The supply cable of a robot enters its base through an M25 x 1.5 cable gland. The gland must come off the rear panel together with its cable and lock nut, so that the cable can be changed as a unit. This part carries the gland and closes the panel's opening.

Taking the opening's centre as datum:
- The panel is 2 mm steel with a 40 mm round opening and four blind M4 nuts at ±22.5 mm both ways.
- The gland's lock nut is 32 mm across flats and 6 mm thick, and sits on the inner side.
- The gland seals itself on the outer face, which must be flat to 33 mm diameter.
- Stay within a 70 mm square; other fittings lie beyond it.
- The joint to the panel must keep out dust and splashes (IP54).
- Static, with only the cable's weight to carry. Yearly need: 1,000.

The part is a flat cover with a seal, so it is laser cut from steel sheet: 58 mm square with 5 mm corners, a 25.3 mm hole for the gland and four 4.5 mm screw holes on the panel's pattern.

An O-ring seals it to the panel. Its groove is milled into the inner face, from 43.5 to 47.5 mm diameter. That lies outside the 40 mm opening and inside the screw holes, whose nearest edges are on a 59 mm circle, so the screws need no seals of their own. The groove is 1.2 mm deep for a 1.5 mm cord, which squeezes the ring by a fifth.

The sheet is 3 mm thick, so 1.8 mm remains under the groove. The lock nut, 37 mm over its corners, passes through the opening with the plate. Zinc plating covers the cut edges and the groove.

The model, in CadQuery:

```python
"""Gland plate."""

import cadquery as cq


def both_sides(*places):
    return [(x, side * y) for x, y in places for side in (1, -1)]


CLEAR = {3: 3.4, 4: 4.5, 5: 5.5, 6: 6.6, 8: 9}
STOUT = 3
SEAL_SQUEEZE = 0.2  # of O-rings and solid rubber
GLAND_PLATE = 58
GLAND_THREAD = 25
GLAND_PLATE_SEAL = (44, 1.5)
GLAND_HOLES = both_sides((-22.5, 22.5), (22.5, 22.5))


def face_groove(seal, z, way):
    """The groove for an O-ring (bore, cord) in the face on the level z; way is 1 up into the piece, -1 down."""
    d, cord = seal
    return (
        cq.Workplane("XY", origin=(0, 0, z))
        .circle((d + 7 * cord / 3) / 2)
        .circle((d - cord / 3) / 2)
        .extrude(way * cord * (1 - SEAL_SQUEEZE))
    )


plate = (
    cq.Workplane("XY")
    .rect(GLAND_PLATE, GLAND_PLATE)
    .extrude(STOUT)
    .edges("|Z")
    .fillet(5)
    .cut(cq.Workplane("XY").circle((GLAND_THREAD + 0.3) / 2).extrude(STOUT))
    .cut(cq.Workplane("XY").pushPoints(GLAND_HOLES).circle(CLEAR[4] / 2).extrude(STOUT))
    .cut(face_groove(GLAND_PLATE_SEAL, STOUT, -1))
)

result = plate
```
